A machine table is tilted by a hardened single-start worm, module 2, 36 mm pitch diameter, lead angle 3.2 degrees. We need the 60-tooth wheel that it drives, at 78 mm centre distance, in an oil bath 138 mm across. The datum is the plane through the worm's axis. The wheel sits on a 70 mm shaft. At 30 mm from the datum the shaft steps up to 100 mm and carries a bearing whose inner ring, 122.5 mm outside, starts there and stands 0.03 mm proud of the step; the wheel must clamp that ring. The step has six M6 threads and two holes for 6 mm pins, all on an 86 mm circle. The work pulls 98 N m, which is 1,630 N at the teeth. Wheel cost matters, and 300 are made a year.

A hardened worm slides along these teeth all the time, so the wheel is phosphor bronze. It is turned, drilled and hobbed.

The toothed rim is 22 mm wide and about 124 mm across, centred on the worm. A 112 mm hub reaches 30 mm from the worm's plane and presses on the bearing's inner ring. The hub is smaller than the tooth root, about 115 mm, so the hob can run out past it. It also stays clear of the bearing's outer ring.

Six M6 screws pass through the full 41 mm, and two 6 mm pins fix the wheel's angle.

The teeth are straight helical ones, without a throat. This saves a special hob, but each flank touches the worm in a point and the pressure is high for bronze. Wear must be tested; a throated rim is the cure if it's too fast.

CAD program (FreeCAD, mm):

```python
"""Tilt wheel."""

import FreeCAD as App
import Part
from FreeCAD import Vector
from math import acos, atan, cos, degrees, pi, radians, sin, tan

EDGE = 0.5
SPRING_PIN = 6
PIN_DEPTH = 6.5
CLEARANCE = {3: 3.4, 4: 4.5, 5: 5.5, 6: 6.6, 8: 9, 10: 11, 12: 13.5}

TILT_BEARING_X = -116
TAIL_D = 70
WHEEL_TEETH = 60
BACKLASH = 0.06
TILT_MODULE = 2
TILT_WORM_D = 36
TILT_WORM_X = -146
TILT_LEAD = degrees(atan(TILT_MODULE / TILT_WORM_D))
TILT_WHEEL_W = 22
TILT_HUB = TILT_BEARING_X - TILT_WORM_X
TILT_HUB_D = 112
TILT_JOINT_R = 43


def toothed(module, teeth, start, width, helix):
    """A blank with hobbed teeth: 20 degree involute, a tooth on +x at z = 0."""
    pitch = module * teeth / 2 / cos(radians(helix))
    base, root, top, step = pitch * cos(radians(20)), pitch - 1.25 * module, pitch + module, 2 * pi / teeth

    def involute(r):
        a = acos(min(base / r, 1))
        return tan(a) - a

    def half(r):
        return (pi / 2 - BACKLASH / module) / teeth + involute(pitch) - involute(r)

    def spot(r, a):
        return Vector(r * cos(a), r * sin(a), start)

    def spline(points):
        curve = Part.BSplineCurve()
        curve.interpolate(points)
        return curve.toShape()

    radii = [top - 1.95 * module * k / 4 for k in range(4, -1, -1)]
    foot, twist = half(radii[0]) + 0.15 * module / root, degrees(tan(radians(helix)) / pitch)

    outline = []
    for a in (k * step for k in range(teeth)):
        rise, fall = (
            [spot(root, a + s * foot), *(spot(r, a + s * half(r)) for r in radii)]
            for s in (-1, 1)
        )
        outline += [
            spline(rise),
            Part.LineSegment(rise[-1], fall[-1]).toShape(),
            spline(fall[::-1]),
            Part.LineSegment(fall[0], spot(root, a + step - foot)).toShape(),
        ]

    spine = Part.Wire([Part.LineSegment(Vector(0, 0, start), Vector(0, 0, start + width)).toShape()])
    guide = Part.makeHelix(360 / twist, width, 1)
    guide.translate(Vector(0, 0, start))
    sweep = Part.BRepOffsetAPI.MakePipeShell(spine)
    sweep.setAuxiliarySpine(guide, True, 0)
    sweep.add(Part.Wire(outline))
    sweep.build()
    sweep.makeSolid()
    blank = sweep.shape()
    blank.rotate(Vector(0, 0, 0), Vector(0, 0, 1), twist * start)
    return blank


def polar(radius, angle, z):
    """A point at an angle in degrees around the wheel's axis."""
    return Vector(radius * cos(radians(angle)), radius * sin(radians(angle)), z)


# helical teeth without a throat
wheel = toothed(TILT_MODULE, WHEEL_TEETH, -TILT_WHEEL_W / 2, TILT_WHEEL_W, TILT_LEAD)

# hub and bore, with their edges chamfered
bottom = -TILT_WHEEL_W / 2
wheel = wheel.fuse(Part.makeCylinder(TILT_HUB_D / 2, TILT_HUB))
wheel = wheel.cut(Part.makeCylinder(TAIL_D / 2, TILT_HUB - bottom + 2, Vector(0, 0, bottom - 1)))
rims = [
    e for e in wheel.Edges
    if isinstance(e.Curve, Part.Circle)
    and min(abs(e.Curve.Center.z - z) for z in (bottom, TILT_HUB)) < 1e-4
]
wheel = wheel.makeChamfer(EDGE, rims)

# screw and pin holes in the joint's face
holes = [
    Part.makeCylinder(CLEARANCE[6] / 2, TILT_HUB - bottom + 2, polar(TILT_JOINT_R, angle, bottom - 1))
    for angle in range(0, 360, 60)
]
holes += [
    Part.makeCylinder(SPRING_PIN / 2, PIN_DEPTH + 1, polar(TILT_JOINT_R, angle, TILT_HUB - PIN_DEPTH))
    for angle in (-30, 150)
]
result = wheel.cut(holes)
Part.show(result)
```
